The robot's forearm hangs on this shaft, which turns in the lower arm's head. Distances run along the elbow axis, with z = 0 in the forearm's middle plane.

- Forearm: a flat seat at z = 38, facing −z, in a recess 216 mm across and 4 mm deep. Twelve M16 screws on a 180 mm circle come from below and pass through into the reducer.
- Bearings: two taper roller bearings of 110 mm bore, their inner rings at z = −94 to −132 and −168 to −206, set by an M110 × 2 locknut 19 mm thick.
- Seal: a 130 mm lip, between z = −80 and −92.
- A cover closes the end at z = −233.

A link pulls on the assembly at z = 122, across the axis, with 46 kN at work and 70 kN in a crash stop. The shaft runs in grease. One per robot, 200 a year.

The pull acts far outside the bearings, so bending governs, and it is worst where the shaft steps down behind the near bearing. There 46,000 × 216 / 130,700 gives 76 MPa, before the fillet concentrates it; a crash stop raises this by half. I turn it from 42CrMo4 bar that arrives tempered, so no later heat treatment bends it.

That step has a 2.5 mm fillet, which fits under the bearing's own corner. Above it the neck is 130 mm, so it both backs the bearing and carries the seal. An 8 mm fillet leads into the flange, 20 mm thick, and still leaves room for the screw heads.

A 90 mm hollow, 105 mm deep from the flange, saves about 5 kg at the elbow. It ends 27 mm before the stressed step, which stays solid. The shaft stops 6 mm short of the cover, and a relief groove ends the thread under the far bearing.

The part in build123d (millimetres):

```python
"""Elbow shaft. Screwed to the forearm with the J3 carrier's screws; its M110 x 2 end takes the locknut that sets the bearings."""

import math
from collections import namedtuple
from build123d import *

LEAD = 1
PILOT_PLAY = 0.1
CLEAR = {3: 3.4, 4: 4.5, 5: 5.5, 6: 6.6, 8: 9, 10: 11, 12: 13.5, 16: 17.5, 20: 22}
DRILL_POINT = 140
Reducer = namedtuple("Reducer", "outer flange pilot pilot_l pcd screw screws reach carrier hub_pcd hub_screw hub_screws bore gears input_d motor_at ring hub_ring ratio")
J3_REDUCER = Reducer(334, 35, 280, 30, 310, 12, 16, 65, 240, 180, 16, 12, 60, (22, 44), 40, 135, (284, 3), (70, 3), 144)
SLOT_TRAVEL, SLOT_LEAD = 2, 0.4  # how much longer than wide a slot is, and its lead-in
ELBOW_BEARING, ELBOW_SEAL = (110, 170, 38, 29), (130, 170, 12)  # 32022
HEAD_Z = (-232, -80)
ELBOW_BEARING_Z = (-168, -132)
J3_SEAT = 135
HUB_FACE = J3_SEAT - J3_REDUCER.reach
HUB_WALL = 32
SHAFT_FLANGE = 216
SHAFT_FLANGE_T = 20


def polar(radius, degrees, centre=(0, 0)):
    return centre[0] + radius * math.cos(math.radians(degrees)), centre[1] + radius * math.sin(math.radians(degrees))


def circle(pcd, count, start=0, centre=(0, 0)):
    """The points of a bolt circle."""
    return [polar(pcd / 2, start + 360 * k / count, centre) for k in range(count)]


def face_at(axis, at):
    """The plane at that coordinate which looks along axis; its x is the piece's x, or its y on the ends."""
    normal = Vector(*[(1 if axis[0] == "+" else -1) * (axis[1] == name) for name in "XYZ"])
    return Plane(Vector(*[at * (axis[1] == name) for name in "XYZ"]), x_dir=(0, normal.X, 0) if axis[1] == "X" else (1, 0, 0), z_dir=normal)


def disc(x, y, r):
    return Face(Wire.make_circle(r, Plane((x, y, 0))))


def turned(*corners):
    """A body of revolution about z from corners (r, z), or (r, z, chamfer); a negative chamfer is a fillet."""
    with BuildPart(mode=Mode.PRIVATE) as part:
        with BuildSketch(Plane.XZ) as half:
            with BuildLine():
                Polyline(*[corner[:2] for corner in corners], close=True)
            make_face()
            for r, z, size in (corner for corner in corners if len(corner) > 2):
                (chamfer if size > 0 else fillet)(half.vertices().sort_by_distance((r, z))[0], abs(size))
        revolve(axis=Axis.Z)
    return part.part


Cut = namedtuple("Cut", "kind plane points d depth over rough pitch deep tip", defaults=(0, 0, 0, 0, 0, DRILL_POINT))


def drilled(plane, points, d, depth, over=0):
    return Cut("drill", plane, points, d, depth, over)


def core_size(cut):
    """The drill that goes before a tap or a reamer."""
    return round(cut.d - (cut.pitch or 0.2) + 0.001, 1)


def cutter(cut):
    """The room that one of the cut's holes takes."""
    r, top = cut.d / 2, cut.over + 0.5
    if cut.kind in ("face", "bore"):
        return turned((0, top), (r, top), (r, -cut.depth), (0, -cut.depth))
    if cut.kind == "seat":
        return turned((0, top), (r + LEAD + top, top), (r, -LEAD), (r, -cut.depth), (0, -cut.depth))
    if cut.kind == "slot":
        with BuildPart(mode=Mode.PRIVATE) as slot:
            with BuildSketch(Plane.XY.offset(-SLOT_LEAD)) as outline:
                SlotCenterToCenter(SLOT_TRAVEL, cut.d)
            extrude(amount=SLOT_LEAD - cut.depth)
            extrude(outline.sketch, SLOT_LEAD + top, taper=-45)
        return slot.part
    stepped = cut.deep > cut.depth
    core, deep = (core_size(cut) / 2, cut.deep) if stepped else (r, cut.depth)
    steps = [(r, -cut.depth), (core, -cut.depth)] if stepped else []
    return turned((0, top), (r, top), *steps, (core, -deep), (0, -deep - core / math.tan(math.radians(cut.tip / 2))))


def machine(cuts):
    """Takes the named cuts out of the part that is being built."""
    for cut in cuts.values():
        tool = cutter(cut)
        add([cut.plane * Pos(*point) * tool for point in cut.points], mode=Mode.SUBTRACT)


def hub_points(reducer):
    return circle(reducer.hub_pcd, reducer.hub_screws, 180 / reducer.hub_screws)


SHAFT_TOP = HUB_FACE - HUB_WALL
SHAFT_COLLAR, SHAFT_THREAD = ELBOW_BEARING_Z[1] + ELBOW_BEARING[2], (HEAD_Z[0] + 5, ELBOW_BEARING_Z[0] - ELBOW_BEARING[2] + 2)
ELBOW_SHAFT_CUTS = {"screws": drilled(face_at("+Z", SHAFT_TOP), hub_points(J3_REDUCER), CLEAR[16], SHAFT_FLANGE_T + 1)}
THREAD_RELIEF = (5, 1.5)  # width and depth
SHAFT_HOLLOW = (90, 105)  # lightens the neck
SHAFT_FILLETS = (8, 2.5)


def elbow_shaft_blank():
    journal, neck, flange = ELBOW_BEARING[0] / 2, ELBOW_SEAL[0] / 2, (SHAFT_FLANGE - PILOT_PLAY) / 2
    hollow, floor = SHAFT_HOLLOW[0] / 2, SHAFT_TOP - SHAFT_HOLLOW[1]
    return turned((0, floor), (hollow, floor, 3), (hollow, SHAFT_TOP, LEAD), (flange, SHAFT_TOP, LEAD), (flange, SHAFT_TOP - SHAFT_FLANGE_T, LEAD), (neck, SHAFT_TOP - SHAFT_FLANGE_T, -SHAFT_FILLETS[0]),
                  (neck, SHAFT_COLLAR, 2), (journal, SHAFT_COLLAR, -SHAFT_FILLETS[1]), (journal, SHAFT_THREAD[0], 2), (0, SHAFT_THREAD[0]))


with BuildPart() as shaft:
    add(elbow_shaft_blank())
    extrude(Pos(0, 0, SHAFT_THREAD[1]) * (disc(0, 0, 60) - disc(0, 0, ELBOW_BEARING[0] / 2 - THREAD_RELIEF[1])), THREAD_RELIEF[0], mode=Mode.SUBTRACT)
    machine(ELBOW_SHAFT_CUTS)

result = shaft.part
```
